- The moving half of a hinge that tips a small hopper through 90° on a boat's deck; 4,000 a year.
- Datum: middle of the hinge axis; x forward, y along the axis, z up to the hopper.
- Hinge pin: 3 mm. The fixed half stands outside, its cheeks 49 mm apart inside.
- Hopper floor: flat, at z 6.5. It has screw holes for M3 at x 20, y ±16.5, driven from inside, and two locating pegs at x 10.3, y ±16.5. The pegs are 5.9 mm across at the tip, 6.3 mm at the root and 1 mm long.
- The fixed half's screws, with 5.5 mm heads, lie under those pegs. They are driven from above before the hopper goes on.
- A torsion spring 10.4 mm across lies round the axis on a 45.4 mm sleeve. Its leg pushes up on this part 20 mm from the axis, at y -11.5, with 25 N.
- Wet, outdoors.

Spring, pin and hopper all meet in this piece, and it stays wet. It is 316 stainless sheet, 1 mm thick, laser cut with both ears bent on the brake. A folded channel gives two pin holes on one axis without welding.

It is 48 mm wide outside, which leaves 0.5 mm to each cheek of the fixed half. Inside it measures 46 mm, enough for the spring's sleeve. The base's spring side lies 5.5 mm from the axis, so the coil, 5.2 mm in radius, turns clear.

The pin holes are 3.2 mm. The pin holds the leaf down against the spring's 25 N. The leg stands 11.5 mm off the middle and the ears 47 mm apart between centres, so the nearer ear takes 25 × (23.5 + 11.5) / 47, about 19 N, and 19 / (3 × 1) is about 6 MPa of bearing pressure, which is little for 316.

Sheet this thin holds too little thread for M3, so two 4.25 mm holes take clinch nuts. The nuts must be of hardened stainless steel, as common ones are no harder than the sheet and don't bite. An M3 clinch nut needs a hole of 4.25 mm, +0.08 and -0: one of 4.2 mm would be 0.05 mm too small, and the nut's shank might not enter it. Two 6.6 mm holes do double duty: the driver passes through them to the fixed half's screws, and the hopper's pegs then sit in them and locate it.

The model, in CadQuery:

```python
"""Hopper leaf, drawn upside down: the hopper's floor, at z 6.5 in the brief, lies here at z -6.5."""

import math
import cadquery as cq

HOPPER_TILT = 3
HOPPER_DROP = 6.5
LEAF_T = 1
LEAF_BEND_R = 1
HOPPER_LEAF_W = 48
EAR_R = 4.5
LEAF_FRONT_X = 30
HOPPER_LEAF_BACK_X = -4.5
LEAF_LIP = 5.5
LEAF_SCREW_X = 10
LEAF_NUT_X = 20
LEAF_SCREW_Y = 16.5
LEAF_ACCESS_D = 6.6
CLINCH_HOLE_D = 4.25  # for an M3 clinch nut, +0.08 and -0
PIN_HOLE_D = 3.2


def lean(rise, angle):
    return rise * math.tan(math.radians(angle))


def both(*points):
    """The points, each with its twin on the other side of the centre line."""
    return [(p[0], side * p[1], *p[2:]) for p in points for side in (1, -1)]


LEAF_NUTS = both((LEAF_NUT_X, LEAF_SCREW_Y))
LEAF_ACCESS = both((LEAF_SCREW_X + lean(HOPPER_DROP, HOPPER_TILT), LEAF_SCREW_Y))


def leaf_ear(back, drop):
    """The side outline of a hinge leaf whose base lies drop under the axis, from its base upward."""
    lips = []
    ends = []
    for x, side in ((back, 1), (LEAF_FRONT_X, -1)):
        z = -drop + (LEAF_LIP if side < 0 else LEAF_LIP - 1)
        a = math.atan2(z, x) - side * math.acos(EAR_R / math.hypot(x, z))
        lips.append((x, z))
        ends.append((EAR_R * math.cos(a), EAR_R * math.sin(a)))
    return (
        cq.Workplane("XZ")
        .moveTo(back, -drop)
        .lineTo(*lips[0])
        .lineTo(*ends[0])
        .threePointArc((-0.6 * EAR_R, 0.8 * EAR_R), ends[1])
        .lineTo(*lips[1])
        .lineTo(LEAF_FRONT_X, -drop)
        .close()
        .moveTo(0, 0)
        .circle(PIN_HOLE_D / 2)
    )


HOPPER_LEAF_HOLES = ((LEAF_ACCESS, LEAF_ACCESS_D), (LEAF_NUTS, CLINCH_HOLE_D))
width = HOPPER_LEAF_W
back = HOPPER_LEAF_BACK_X
drop = HOPPER_DROP
holes = HOPPER_LEAF_HOLES

outer = LEAF_T + LEAF_BEND_R
length = LEAF_FRONT_X - back

# a bent channel, trimmed to the side outline
inside = (
    cq.Workplane("XY", origin=(back, 0, -drop + LEAF_T))
    .box(length, width - 2 * LEAF_T, 2 * drop, centered=(False, True, False))
    .edges("|X and <Z")
    .fillet(LEAF_BEND_R)
)
leaf = (
    cq.Workplane("XY", origin=(back, 0, -drop))
    .box(length, width, 2 * drop, centered=(False, True, False))
    .edges("|X and <Z")
    .fillet(outer)
    .cut(inside)
    .intersect(leaf_ear(back, drop).extrude(width, both=True))
)
for places, d in holes:
    leaf = leaf.cut(
        cq.Workplane("XY", origin=(0, 0, -drop))
        .pushPoints(places)
        .circle(d / 2)
        .extrude(1.5 * LEAF_T, both=True)
    )

result = leaf
```
